Each wheel hub has three planet gears on a fixed carrier, and each gear needs a pin that is held at one end only. The other end faces the hub's cover.

Take the carrier's outer face as zero. The carrier is 12.5 mm thick there, with a reamed 15 mm hole (H7). Above the face come a 1 mm thrust washer with a 16.1 mm bore, then the planet, 16 mm wide with a 22 mm bore. A needle cage of 16 by 22 by 16 mm runs directly on the pin. The cover's inner face is at 19.5 mm. The pin must also keep planet and cage from drifting outward.

At peak torque the planet pushes sideways with 7.4 kN at 9 mm above the face, and the push reverses each time the vehicle does. A pin that works loose wrecks the hub. 1200 a year, in oil.

The needles need a hard, ground track of 16 mm, so the pin is case-hardened 16MnCr5. At the carrier's face the moment is 7.4 kN × 9 mm = 67 N·m, and the 15 mm shank sees about 200 MPa.

With a reversing load on an overhung pin, the fit matters more than the stress. The shank is 15.05 mm, 0.05 mm over the hole, and fills the carrier's full 12.5 mm. The step up to 16 mm seats on the carrier's face and sets the depth when it is pressed in.

A head of 24 mm overlaps the planet's 22 mm bore by 1 mm all round, so no clip is needed. Its underside is at 17.2 mm, which gives the planet 0.2 mm of play. At 1.5 mm thick it ends at 18.7 mm, 0.8 mm short of the cover. The whole pin is turned in one piece, then hardened and ground on track and shank.

The part in CadQuery (millimetres):

```python
"""Hub planet pin."""

import cadquery as cq

EDGE = 0.5  # lead-in chamfer
HUB_PIN_TIGHT = 0.05  # H7/x6, of the hub's overhung planet pins
HUB_BEARING = (40, 62, 15, 12)
HUB_BEARING_Y = 93
HUB_RIB = 5
HUB_BEARING_END = HUB_BEARING_Y + 2 * HUB_BEARING[2] + HUB_RIB
PLANET_W = 16
PLANET_WASHER_T = 1
HUB_CAGE = (16, 22)
HUB_SHANK_D = 15
HUB_CARRIER_FACES = (HUB_BEARING_END, 140.5)


def planet_pin(track_d, shank_d, shank_length, tight):
    """The carrier's face is on z = 0; the head keeps the planet on."""
    shank, head, under = (shank_d + tight) / 2, track_d / 2 + 4, PLANET_WASHER_T + PLANET_W + 0.2
    return (
        cq.Workplane("XY")
        .circle(shank)
        .extrude(-shank_length)
        .faces("<Z")
        .edges()
        .chamfer(EDGE)
        .faces(">Z")
        .workplane()
        .circle(track_d / 2)
        .extrude(under)
        .faces(">Z")
        .workplane()
        .circle(head)
        .extrude(1.5)
        .faces(">Z")
        .edges()
        .chamfer(EDGE)
    )


result = planet_pin(HUB_CAGE[0], HUB_SHANK_D, HUB_CARRIER_FACES[1] - HUB_CARRIER_FACES[0], HUB_PIN_TIGHT)
```
